This wheel ends a three-stage gear train and turns a robot's wrist joint with 1,320 N m rated and 2,900 N m at peak, in oil. Heights count from the gear case's floor. A 14-tooth pinion, module 4, 20°, shifted out by 0.4 modules, runs 134 mm away with its teeth from 2 to 50 mm. The wheel sits on a shaft's end face at 9 mm, on a 60 mm pilot 8 mm high; the shaft takes eleven M10 screws of grade 12.9 and one 10 mm dowel at twelve equal places on a 94 mm circle. A shim ring of 150 mm lies flush with that face, round it a 165 mm bearing ring stands 1 mm out of the floor. From 50 mm up, another wheel passes within 49 mm of the axis. Two per robot make 800 a year; in one of the two, a 60 mm sleeve is pressed into the bore above the pilot, from 17 mm up.

Centre distance fixes the teeth: 2 x 134 / 4 - 14 = 53, shifted inward by 0.4 modules to suit the pinion. At the rated torque they bear 1,320 / 0.106 = 12.5 kN. Over a 45 mm face that is about 1,100 MPa on the flanks, which calls for case-hardened 16MnCr5. The blank is turned, hobbed, hardened and then ground in the bore and on the flanks.

The face runs from 3 to 48 mm, inside the pinion's, and 2 mm below the passing wheel. To use that height, the underside is recessed 6 mm deep and 184 mm wide, so the rim reaches down round the bearing while the hub rests on shaft and shims.

The other wheel would also hit raised screw heads, so eleven counterbores, 11 mm deep, sink them. The screws clamp with about 11 x 48 kN x 0.12 x 47 mm = 3.0 kN m by friction, just over the peak, and the dowel backs them. Eighteen 20 mm holes lighten the web.

The part in build123d (millimetres):

```python
"""Output wheel."""

import math
from dataclasses import dataclass
from build123d import *

def polar(radius, angle, centre=(0, 0)):
    return centre[0] + radius * math.cos(math.radians(angle)), centre[1] + radius * math.sin(math.radians(angle))


def ring(d, count, first=0, centre=(0, 0)):
    return [polar(d / 2, first + 360 * k / count, centre) for k in range(count)]


LEAD_IN = 0.6
CLEAR = {3: 3.4, 4: 4.5, 5: 5.5, 6: 6.6, 8: 9, 10: 11, 12: 13.5, 16: 17.5, 24: 28}
DOWEL = (10, 24)
OUTPUT_STAGE = (4, 14, 53)
SHIFT = 0.4  # of the profile, in modules: outward on the pinions, inward on the wheels
BACKLASH = 0.1  # off each tooth of a gear without shift, so not of this wheel
WRIST_BACKLASH = 0.02  # off each tooth of this wheel, in modules
OUTPUT_WHEEL = (3, 48)
WHEEL_HUB, WHEEL_RECESS = 9, 184  # the output wheel is recessed over its main bearing
WHEEL_BORE = 60
WHEEL_SCREWS = ring(94, 12)[1:]
WHEEL_DOWEL = ring(94, 12)[:1]
WHEEL_SINK = 11


def across(axis, level):
    return {"X": Plane.YZ.offset(level), "Y": Plane.XZ.offset(-level), "Z": Plane.XY.offset(level)}[axis[-1]]


def sign(side):
    return -1 if side[0] == "-" else 1


def way(side):
    return Vector(*(sign(side) * (side[-1] == axis) for axis in "XYZ"))


def spots(side, level, points=((0, 0),)):
    """Places on a face, each with its z out of the face."""
    plane = across(side, level)
    return [Plane(plane.from_local_coords(p), plane.x_dir, way(side)).location for p in points]


def grown(outline, by):
    return [(u, v, r + by) for u, v, r in outline]


def belt(outline):
    if len(outline) == 1:
        return Wire.make_circle(outline[0][2], Plane(outline[0][:2]))
    runs = []
    for (u0, v0, r0), (u1, v1, r1) in zip(outline, outline[1:] + outline[:1]):
        a, b = Vector(u0, v0), Vector(u1, v1)
        along, lean = (b - a).normalized(), (r0 - r1) / (b - a).length
        out = along * lean + Vector(along.Y, -along.X) * math.sqrt(1 - lean ** 2)
        runs.append((a + out * r0, b + out * r1))
    return Wire([edge for (a, b), (c, _) in zip(runs, runs[1:] + runs[:1]) for edge in (Edge.make_line(a, b), Edge.make_tangent_arc(b, b - a, c))])


def stack(axis, *sections):
    """A solid with straight walls from section to section: (level, outline)."""
    return Solid.make_loft([across(axis, level) * belt(outline) for level, outline in sections], ruled=True)


def slab(axis, outline, start, end, draft=0, edge=0, root=0):
    """An outline drawn from start to end with draft, its far edge and its near one (root) rounded."""
    if draft:
        solid = stack(axis, (start, outline), (end, grown(outline, -abs(end - start) * math.tan(math.radians(draft)))))
    else:
        solid = Solid.extrude(across(axis, start) * Face(belt(outline)), way(axis) * (end - start))
    for level, radius in ((end, edge), (start, root)):
        if radius:
            solid = solid.fillet(radius, solid.edges().filter_by(lambda e: abs(e.center().dot(way(axis)) - level) < 1e-3))
    return solid


def rod(axis, d, start, end, at=(0, 0), **more):
    return slab(axis, [(*at, d / 2)], start, end, **more)


def block(x, y, z):
    return Solid.make_box(*(abs(b - a) for a, b in (x, y, z)), Plane((min(x), min(y), min(z))))


def outlined(corners):
    """A face through corners (u, v) or (u, v, radius)."""
    face = Face(Wire.make_polygon([c[:2] for c in corners]))
    for u, v, radius in (c for c in corners if len(c) == 3):
        face = face.fillet_2d(radius, [face.vertices().sort_by_distance((u, v, 0))[0]])
    return face


def turned(profile, axis="Z"):
    """A half section (diameter, level) or (diameter, level, radius), revolved."""
    half = Plane.XZ * outlined([(d / 2, *rest) for d, *rest in profile])
    return spots(axis, 0)[0] * Solid.revolve(half, 360, Axis.Z)


def stepped(outside, inside=(), edge=LEAD_IN, tapers=()):
    """The half section of a shaft or sleeve from its steps (diameter, from, to), with all outer corners chamfered.

    tapers: longer chamfers, as (outer step, 0 or 1 for its lower or upper end, on the radius, along the axis).
    """
    corners = [(d, z) for d, *ends in outside for z in ends]
    corners += [(d, z) for d, *ends in inside for z in ends][::-1] or [(0, corners[-1][1]), (0, corners[0][1])]
    longer = {corners[2 * step + end]: sizes for step, end, *sizes in tapers}
    profile = []
    for before, here, after in zip(corners[-1:] + corners, corners, corners[1:] + corners[:1]):
        a, b, c = (Vector(d / 2, z) for d, z in (before, here, after))
        radial, axial = longer.get(here, [min(edge, (a - b).length / 2, (c - b).length / 2)] * 2)
        broken = here[0] and (b - a).cross(c - b).Z > 0
        profile += [(2 * p.X, p.Y) for p in ([b + (q - b).normalized() * (radial if q.Y == b.Y else axial) for q in (a, c)] if broken else [b])]
    return profile


def toothed(module, teeth, start, end, backlash, shift=0):
    """An involute spur gear about z, 20 degrees, with a tooth on +x."""
    pitch, pressure = module * teeth / 2, math.radians(20)
    base, root, tip = pitch * math.cos(pressure), pitch - (1.25 - shift) * module, pitch + (1 + shift) * module
    thick = module * (math.pi / 2 + 2 * shift * math.tan(pressure)) - backlash

    def half(r):
        roll = math.acos(min(base / r, 1))
        return math.degrees(thick / (2 * pitch) + math.tan(pressure) - pressure - math.tan(roll) + roll)

    foot = max(base, root)
    radii, edges = (foot, foot + 0.4 * (tip - foot), tip), []
    for k in range(teeth):
        middle = 360 * k / teeth
        rising, falling = ([polar(r, middle + s * half(r)) for r in radii] for s in (-1, 1))
        gap = [polar(root, middle + half(root)), polar(root, middle + 360 / teeth - half(root))]
        edges += [Edge.make_line(polar(root, middle - half(root)), rising[0])] if foot > root else []
        edges += [Edge.make_three_point_arc(*rising), Edge.make_line(rising[2], falling[2]), Edge.make_three_point_arc(*falling[::-1])]
        edges += [Edge.make_line(falling[0], gap[0])] if foot > root else []
        edges.append(Edge.make_line(*gap))
    return Solid.extrude(Pos(Z=start) * Face(Wire(edges)), (0, 0, end - start))


@dataclass
class Drilled:
    """Drilled holes. sink: (diameter, height) of a counterbore or spot face above the level."""
    name: str
    side: str
    level: float
    points: list
    d: float
    depth: float
    sink: tuple = ()
    point = 140

    @property
    def drill(self):
        return self.d, self.depth

    def tools(self):
        d, depth = self.drill
        profile = [(0, -depth - d / 2 * math.tan(math.radians(90 - self.point / 2))), (d, -depth)]
        profile += [(d, -self.depth), (self.d, -self.depth)] * (d != self.d) + [(self.d, 0)]
        profile += [(self.sink[0], 0), self.sink, (0, self.sink[1])] if self.sink else [(0, 0)]
        tool = turned(dict.fromkeys(profile))
        return [place * tool for place in spots(self.side, self.level, self.points)]


class Reamed(Drilled):
    beyond = 2

    @property
    def drill(self):
        return self.d - (0.2 if self.d <= 13 else 0.5), self.depth + self.beyond


def cut(*tools):
    add(list(tools), mode=Mode.SUBTRACT)


def machine(features):
    for feature in features:
        cut(*feature.tools())


@dataclass
class Round:
    outside: list
    inside: list = ()
    cuts: list = ()
    teeth: tuple = ()  # module, count, from, to
    keyway: tuple = ()  # width, distance of its floor from the axis
    tapers: list = ()
    shift: float = 0

    @property
    def backlash(self):
        return round(WRIST_BACKLASH * self.teeth[0], 2) if self.shift else BACKLASH


def tips(module, count, shift=0):
    return round(module * (count + 2 + 2 * shift), 2)


OUTPUT_GEAR = Round([(tips(OUTPUT_STAGE[0], OUTPUT_STAGE[2], -SHIFT), *OUTPUT_WHEEL)], [(WHEEL_RECESS, OUTPUT_WHEEL[0], WHEEL_HUB), (WHEEL_BORE, WHEEL_HUB, OUTPUT_WHEEL[1])],
                    [Drilled("Screw holes", "+Z", OUTPUT_WHEEL[1] - WHEEL_SINK, WHEEL_SCREWS, CLEAR[10], 30, (17.5, WHEEL_SINK)),
                     Reamed("Dowel", "+Z", OUTPUT_WHEEL[1], WHEEL_DOWEL, DOWEL[0], 40), Drilled("Lightening holes", "+Z", OUTPUT_WHEEL[1], ring(156, 18), 20, 40)],
                    (OUTPUT_STAGE[0], OUTPUT_STAGE[2], *OUTPUT_WHEEL), shift=-SHIFT)
spec = OUTPUT_GEAR

with BuildPart() as piece:
    with BuildSketch(Plane.XZ):
        Polygon(*[(d / 2, z) for d, z in stepped(spec.outside, spec.inside, tapers=spec.tapers)], align=None)
    revolve(axis=Axis.Z)
    if spec.teeth:
        module, count, start, end = spec.teeth
        cut(rod("Z", module * (count + 4), start, end) - toothed(module, count, start - 1, end + 1, spec.backlash, spec.shift))
    if spec.keyway:
        width, floor = spec.keyway
        cut(block((0, floor), (-width / 2, width / 2), (spec.inside[0][1], spec.inside[-1][2])))
    machine(spec.cuts)

result = piece.part
```
